- Closes the free end of a positioning stage and supports the tail of its lead screw.
- Datum: the face against the body is x = 0, with the cap on the outer side; the host's surface is z = 0; the centre plane is y = 0.
- Body: 25.4 mm square, corners R2.6, with M2 threads 4.5 mm deep on a 20.4 mm square centred at z = 12.7. Screws are M2 × 6, with heads 3.8 × 2 that must not stand proud.
- The cap is shifted up to 0.2 mm each way to line up the screw, and must never touch the host.
- Tail bearing: 8 mm outside, 3 wide, inner ring 4.3 mm, on an axis at z = 14.3. It starts 0.3 mm outside x = 0 and must float endways.
- A rubber stop strikes the inner face at z = 20.6 to 23.2 with up to 140 N.
- Accessories: an M1.6 screw in the top edge holds a dust film; a thin switch lead leaves beside the bearing.
- 500 a year, for indoor use.

A 5 mm plate milled from 6061-T6 flat bar is thick enough to hide both the bearing and the screw heads. The bearing's pocket is bored 3.6 mm deep from the face that lies on the body, so it is square to it. The bearing ends 3.3 mm deep and keeps 0.3 mm to float. A further 0.4 mm relief, 6.5 mm across, lets only the outer ring touch the floor and leaves 1 mm of metal outside.

The corner holes are 2.4 mm for M2 screws, which gives the 0.2 mm shift. The lower edge starts at z = 0.3, so 0.1 mm remains at the lowest setting. Corner recesses 2.3 mm deep sink the 2 mm heads and leave a 2.7 mm web, so 3.3 mm of each screw enters the body.

A 1.6 mm hole at y = 8.2 lets the switch lead out. The M1.6 thread in the top edge is 3 mm deep.

The model, in build123d:

```python
"""End cap."""

import math
from build123d import *

PITCH = {1.6: 0.35, 2: 0.4, 2.5: 0.45, 3: 0.5}
WIDE_M2_HOLE = 2.4  # ISO 273 medium
DRILL_POINT = 140
DRILL_PAST = 3  # pitches that a blind hole is drilled past its thread
LEAD_IN = 0.3
BODY_SIDE = 25.4
BODY_RADIUS = 2.6
AXIS_HEIGHT = 14.3
CORNER_PATTERN = 20.4
PLATE_THICKNESS, PLATE_CHAMFER = 5, 0.4
PLATE_LIFT = 0.3  # keeps the cap above the host's surface wherever it is set
CORNER_WEB = 2.7  # left under the screw heads
CORNER_RELIEF_D, CORNER_RELIEF_PATTERN = 6, 21.2
STRIP_HOLE_DEPTH = 3  # M1.6 in the top edge, for the optional cover strip
WIRE_HOLE_D, WIRE_HOLE_OFFSET = 1.6, 8.2
TAIL_D = 8
TAIL_POCKET_DEPTH, BEARING_PLAY = 3.6, 0.01  # the tail bearing floats between the screw's shoulder and the pocket's floor
TAIL_RELIEF_D, TAIL_RELIEF = 6.5, 0.4  # the floor meets the outer ring only
PLATE_HEIGHT = BODY_SIDE - PLATE_LIFT
PLATE_MIDDLE = PLATE_LIFT + PLATE_HEIGHT / 2
TO_MOTOR = (1, 0, 0)
TO_CAP = (-1, 0, 0)


def grid(a, b, middle=0):
    """The corners of an a by b pattern whose second coordinate is centred on middle."""
    return [(i * a / 2, middle + j * b / 2) for i in (-1, 1) for j in (-1, 1)]


CORNER_SCREWS = grid(CORNER_PATTERN, CORNER_PATTERN, BODY_SIDE / 2)
CORNER_RELIEFS = grid(CORNER_RELIEF_PATTERN, CORNER_RELIEF_PATTERN, BODY_SIDE / 2)


def facing(way, *points):
    """Places whose z axis points out of a face."""
    return [Location(Plane(origin=p, z_dir=way)) for p in points]


def on_end(x, way, pattern):
    """A (y, z) pattern on a face across the travel."""
    return facing(way, *[(x, y, z) for y, z in pattern])


def point_height(d):
    return d / 2 / math.tan(math.radians(DRILL_POINT / 2))


def sink(d, depth):
    """A round cut into the face at each current place."""
    Cylinder(d / 2, depth, align=(Align.CENTER, Align.CENTER, Align.MAX), mode=Mode.SUBTRACT)


def countersink(d, mouth):
    Cone(d / 2, mouth / 2, (mouth - d) / 2, align=(Align.CENTER, Align.CENTER, Align.MAX), mode=Mode.SUBTRACT)


def seat(d, depth):
    """A bore with a lead-in."""
    sink(d, depth)
    countersink(d, d + 2 * LEAD_IN)


def drilled(d, depth):
    """A blind hole that ends in the drill's point."""
    sink(d, depth)
    with Locations((0, 0, -depth)):
        Cone(0, d / 2, point_height(d), align=(Align.CENTER, Align.CENTER, Align.MAX), mode=Mode.SUBTRACT)


def tapped(d, depth, past=DRILL_PAST):
    """A blind thread, plain at its major diameter, over its tap drill."""
    drilled(d - PITCH[d], depth + past * PITCH[d])
    sink(d, depth)


def end_faces(part):
    return part.faces().filter_by(Plane.YZ).sort_by(Axis.X)


def end_plate(outward):
    """The cap's plate, before the bearing's pocket and the lead's hole are cut. The face against the body is x = 0; outward is -1 or 1."""
    inner, outer = (-outward, 0, 0), (outward, 0, 0)
    with BuildPart() as plate:
        with BuildSketch(Plane.YZ):
            with Locations((0, PLATE_MIDDLE)):
                RectangleRounded(BODY_SIDE, PLATE_HEIGHT, BODY_RADIUS)
        extrude(amount=outward * PLATE_THICKNESS)
        chamfer(end_faces(plate)[0 if outward < 0 else -1].edges(), PLATE_CHAMFER)
        with Locations(*on_end(outward * PLATE_THICKNESS, outer, CORNER_RELIEFS)):
            sink(CORNER_RELIEF_D, PLATE_THICKNESS - CORNER_WEB)
        with Locations(*on_end(0, inner, CORNER_SCREWS)):
            sink(WIDE_M2_HOLE, PLATE_THICKNESS)
        with Locations((outward * PLATE_THICKNESS / 2, 0, BODY_SIDE)):
            tapped(1.6, STRIP_HOLE_DEPTH)
            countersink(1.6, 1.6 + 2 * LEAD_IN)
    return plate.part


blank = end_plate(-1)
with BuildPart() as cap:
    add(blank)
    with Locations(*on_end(0, TO_MOTOR, [(0, AXIS_HEIGHT)])):
        seat(TAIL_D + BEARING_PLAY, TAIL_POCKET_DEPTH)
        sink(TAIL_RELIEF_D, TAIL_POCKET_DEPTH + TAIL_RELIEF)
    with Locations(*on_end(-PLATE_THICKNESS, TO_CAP, [(WIRE_HOLE_OFFSET, AXIS_HEIGHT)])):
        seat(WIRE_HOLE_D, PLATE_THICKNESS)

result = cap.part
```
